A drone motor has its windings inside and a rotating bell outside. This part carries the bell and the propeller's blade holder. Heights are from the top face of the upper bearing.

- Two ball bearings, 17 mm bore and 10 mm wide, have their top faces at 0 and −40 mm.
- A shim, 17 × 22 mm and 0.8 to 1.2 mm thick, goes under the lower bearing to take up end play.
- The bell has a 22 mm bore from +6 to +16 mm and a hub 48 mm across.
- The blade holder sits above the bell, with a centring recess 26 mm wide and 3.5 mm deep. Four M5 screws on a 26 mm square join holder and bell.
- Nothing may reach below −57 mm.
- Thrust is up to 450 N and may act either way, since half the motors hang upside down. Torque is 24 N m, speed 3,100 rpm.
- Rain falls on the top; none may run through to the electronics below.
- Yearly need: 600.

Bearings, bell and blade holder must all run true to one axis, so one piece carries all three. It is turned from stainless 420, hardened, and its seats are ground in one holding.

A flange 48 mm across and 3 mm thick lies between bell and holder, with four 5.5 mm holes. The M5 screws clamp all three together, so the torque goes straight from bell to holder and not down the shaft. Above the flange a 3 mm high head centres the holder; below it a 22 mm seat is pressed into the bell.

The bearing journal is 17.01 mm, a light press fit. Its shoulder takes thrust one way. A circlip groove under the shim takes it the other way, with 450 N on about 21 mm², or 21 MPa.

An 11 mm bore from below saves weight and leaves a 3 mm wall at the bearings. It stops 3 mm short of the top, so no rain can run through.

The model, in build123d:

```python
"""Motor shaft. The holder's four screws clamp its flange to the bell; its head centres the holder.
The top face of the upper bearing lies at z = 72."""

from build123d import *

CLEAR = {3: 3.4, 4: 4.5, 5: 5.5, 6: 6.6, 8: 9.0}
PRESS = 0.02
BEARING_FIT = 0.01
LEAD_IN = 0.5
CLIP_T, CLIP_SLOT = 1, 1.1
BELL_TOP = 88
BELL_HUB_D = 48
STATOR_TO = 72
BEARING_BORE = 17
BEARING_W = 10
BEARING_ZS = (22, STATOR_TO - BEARING_W)
SHAFT_END, SHAFT_SEAT_D, SHAFT_HEAD_D, SHAFT_HEAD, SHAFT_BORE, SHAFT_GROOVE, SHIM_T = 17.5, 22, 26, 3, 11, 16.2, 1
SHAFT_WEB = 3  # closes the bore against rain
FLANGE_T = 3
HOLDER_Z = BELL_TOP + FLANGE_T
HOLDER_SCREWS = [(x, y) for x in (-13, 13) for y in (-13, 13)]
DOWN = (Align.CENTER, Align.CENTER, Align.MAX)


def hole(d, depth):
    Cylinder(d / 2, depth, align=DOWN, mode=Mode.SUBTRACT)


def lathe_section(points):
    """Half the section of a round piece about z, from (diameter, height) pairs."""
    with BuildSketch(Plane.XZ) as section:
        Polygon(*[(d / 2, z) for d, z in points], align=None)
    return section.sketch


JOURNAL_D = BEARING_BORE + BEARING_FIT
SHAFT_CLIP_Z = BEARING_ZS[0] - SHIM_T - CLIP_T
SHAFT_OUTSIDE = [(JOURNAL_D - 2 * LEAD_IN, SHAFT_END), (JOURNAL_D, SHAFT_END + LEAD_IN), (JOURNAL_D, STATOR_TO), (SHAFT_SEAT_D + 2 * PRESS - 2 * LEAD_IN, STATOR_TO),
                 (SHAFT_SEAT_D + 2 * PRESS, STATOR_TO + 3 * LEAD_IN), (SHAFT_SEAT_D + 2 * PRESS, BELL_TOP), (BELL_HUB_D, BELL_TOP), (BELL_HUB_D, HOLDER_Z), (SHAFT_HEAD_D - 0.05, HOLDER_Z),
                 (SHAFT_HEAD_D - 0.05, HOLDER_Z + SHAFT_HEAD - LEAD_IN), (SHAFT_HEAD_D - 0.05 - 2 * LEAD_IN, HOLDER_Z + SHAFT_HEAD)]
SHAFT_BORE_TIP = HOLDER_Z + SHAFT_HEAD - SHAFT_WEB

with BuildPart() as shaft:
    revolve(lathe_section([(SHAFT_BORE, SHAFT_END), *SHAFT_OUTSIDE, (0, HOLDER_Z + SHAFT_HEAD), (0, SHAFT_BORE_TIP), (SHAFT_BORE, SHAFT_BORE_TIP - 0.3 * SHAFT_BORE)]))
    with Locations(*[(x, y, HOLDER_Z) for x, y in HOLDER_SCREWS]):
        hole(CLEAR[5], FLANGE_T)
    with BuildSketch(Plane.XY.offset(SHAFT_CLIP_Z + CLIP_T)):  # groove for a DIN 471 circlip 17 x 1
        Circle(BEARING_BORE)
        Circle(SHAFT_GROOVE / 2, mode=Mode.SUBTRACT)
    extrude(amount=-CLIP_SLOT, mode=Mode.SUBTRACT)

result = shaft.part
```
